- Joins a welding robot's forearm to its roll drive and clamps the inner ring of the roll bearing.
- Datum: the bearing's front face; forward is positive, in mm.
- Bearing: crossed roller ring 80 × 120 × 16; its inner ring is 98 across outside.
- Behind: a steel adapter fills the bearing's bore up to −10. Eight M5 threads on a 58 circle lie in the reducer's output behind it, and a 4 mm pin on that circle stands 6.5 out of the adapter.
- Round it: a fixed ring, bore 111, outside 140, from 0 to 8. A notch in its rim lines up with the forearm's dowel when the roll stands at zero.
- Forearm: face at 22, spigot bore 90 × 5 deep, eight M6 screws at 58 by ±11 on four sides, one 4 mm dowel at radius 58. One M5 thread faces the middle of a side; seen from ahead, the adapter's pin is 22.5° anticlockwise from it and the dowel 45° clockwise.
- An 8 mm cable runs through the middle, in a bush 14 across that stands 4 out of the adapter.
- Tilting moment 500 N m at most, roll torque 60 N m.
- 400 a year.

This piece turns with the forearm, so I turn it from 6061-T6 to keep it light. Every seat that matters is round and about one axis.

A stub of 79.98 mm enters the bearing and stops 0.5 mm short of the adapter. The eight M5 screws therefore squeeze the inner ring and not the two pieces against each other. With 500 N m tilting about the shoulder's edge, the worst screw gains about 1.9 kN, far less than its preload. The shoulder is 91 mm across, so it touches the inner ring only.

Beyond it the body is 110 mm and passes inside the fixed ring with 0.5 mm all round. The flange widens to 140 mm at 9 mm ahead, 1 mm clear of that ring. It is 13 mm thick, which gives the forearm's M6 screws two diameters of thread in aluminium.

A 72 mm recess, inside the spigot that centres the forearm, makes room for the M5 heads and a key. The 24 mm bore clears the bush and the cable.

The model, in CadQuery:

```python
"""Roll hub, turned about z. Forward is +z, and the bearing's front face lies at z = 230."""

import math
import cadquery as cq

LEAD = 0.5  # lead-in chamfer
PLAY = 0.04
PRESS = 0.01
SLIP = 0.02
NIP = 0.5  # by which a seat is shorter than the ring that is clamped in it; the rings come up to 0.1 under their width
CLEAR = {3: 3.4, 4: 4.5, 5: 5.5, 6: 6.6, 8: 9, 10: 11, 12: 13.5, 16: 18, 20: 22}
ROLL_REDUCER = {"od": 110, "out_pcd": 58, "out_count": 8}
BEARINGS = {"8016": (80, 120, 16, 98)}
ELBOW_NOSE_X = 230
ROLL_BEARING_X = ELBOW_NOSE_X - BEARINGS["8016"][2]
HUB_X, HUB_D = (239, 252), 140
ROOT_SCREWS = (58, 11)
TUBE_CLOCK = 45
ROOT_SPIGOT = 90


def top(z):
    return cq.Workplane("XY", origin=(0, 0, z))


def under(z):
    return cq.Workplane(cq.Plane((0, 0, z), (1, 0, 0), (0, 0, -1)))


def polar(r, angle):
    return r * math.cos(math.radians(angle)), r * math.sin(math.radians(angle))


def mirrored(spots):
    return [(u, -v) for u, v in spots]


def steps(*points):
    """A lathe profile from corners (diameter, height); a third number breaks that corner."""
    profile = []
    for k, (d, z, *size) in enumerate(points):
        if not size:
            profile.append((d / 2, z))
            continue
        for other in (points[k - 1], points[(k + 1) % len(points)]):
            f = size[0] / math.hypot((other[0] - d) / 2, other[1] - z)
            profile.append((d / 2 + f * (other[0] - d) / 2, z + f * (other[1] - z)))
    return profile


def dowel_holes(body, plane, spots, d, depth, fit):
    """Bores of H7 with a lead-in."""
    bore = round(d + fit, 2)
    return body.copyWorkplane(plane).pushPoints(spots).cskHole(bore, bore + 2 * LEAD, 90, depth)


ROOT_SPOTS = [spot for side in (1, -1) for end in (1, -1)
              for spot in ((end * ROOT_SCREWS[0], side * ROOT_SCREWS[1]), (side * ROOT_SCREWS[1], end * ROOT_SCREWS[0]))]
ROOT_DOWEL = [polar(ROOT_SCREWS[0], -TUBE_CLOCK)]
ADAPTER_DOWEL = [polar(ROLL_REDUCER["out_pcd"] / 2, 180 / ROLL_REDUCER["out_count"])]

GUIDE_TUBE_X = (56, ROLL_BEARING_X + 6)
ROLL_JOURNAL = BEARINGS["8016"][0] - SLIP
ROLL_SHOULDER = 91
HUB_FLOOR_X = 239
HUB_END_X = HUB_X[1] + 4.5
ROLL_HUB = steps((24, GUIDE_TUBE_X[1] + NIP, LEAD), (ROLL_JOURNAL, GUIDE_TUBE_X[1] + NIP, LEAD), (ROLL_JOURNAL, ELBOW_NOSE_X), (ROLL_SHOULDER, ELBOW_NOSE_X), (ROLL_SHOULDER, ELBOW_NOSE_X + 1),
                 (ROLL_REDUCER["od"], ELBOW_NOSE_X + 1), (ROLL_REDUCER["od"], HUB_X[0]), (HUB_D, HUB_X[0], LEAD), (HUB_D, HUB_X[1], LEAD),
                 (ROOT_SPIGOT - PLAY, HUB_X[1]), (ROOT_SPIGOT - PLAY, HUB_END_X, LEAD), (72, HUB_END_X, LEAD), (72, HUB_FLOOR_X), (24, HUB_FLOOR_X, 2))

hub = cq.Workplane("XZ").polyline(ROLL_HUB).close().revolve(360, (0, 0, 0), (0, 1, 0))

# holes for the reducer
hub = (
    hub.copyWorkplane(top(HUB_FLOOR_X))
    .polarArray(ROLL_REDUCER["out_pcd"] / 2, 0, 360, ROLL_REDUCER["out_count"])
    .hole(CLEAR[5])
)

# threads for the forearm
hub = hub.copyWorkplane(top(HUB_X[1])).pushPoints(ROOT_SPOTS).hole(6)

# dowel holes
hub = dowel_holes(hub, top(HUB_X[1]), ROOT_DOWEL, 4, 6, -PRESS)
hub = dowel_holes(hub, under(GUIDE_TUBE_X[1] + NIP), mirrored(ADAPTER_DOWEL), 4, 6.5, SLIP)

# zero mark: a notch that lines up with its mate when the axis stands at zero
zero_mark = (
    top(HUB_X[0])
    .pushPoints([polar(HUB_D / 2 + 0.5 + 8 / 2, -TUBE_CLOCK)])
    .slot2D(8 + 5, 5, -TUBE_CLOCK)
    .extrude(6)
)

result = hub.cut(zero_mark)
```
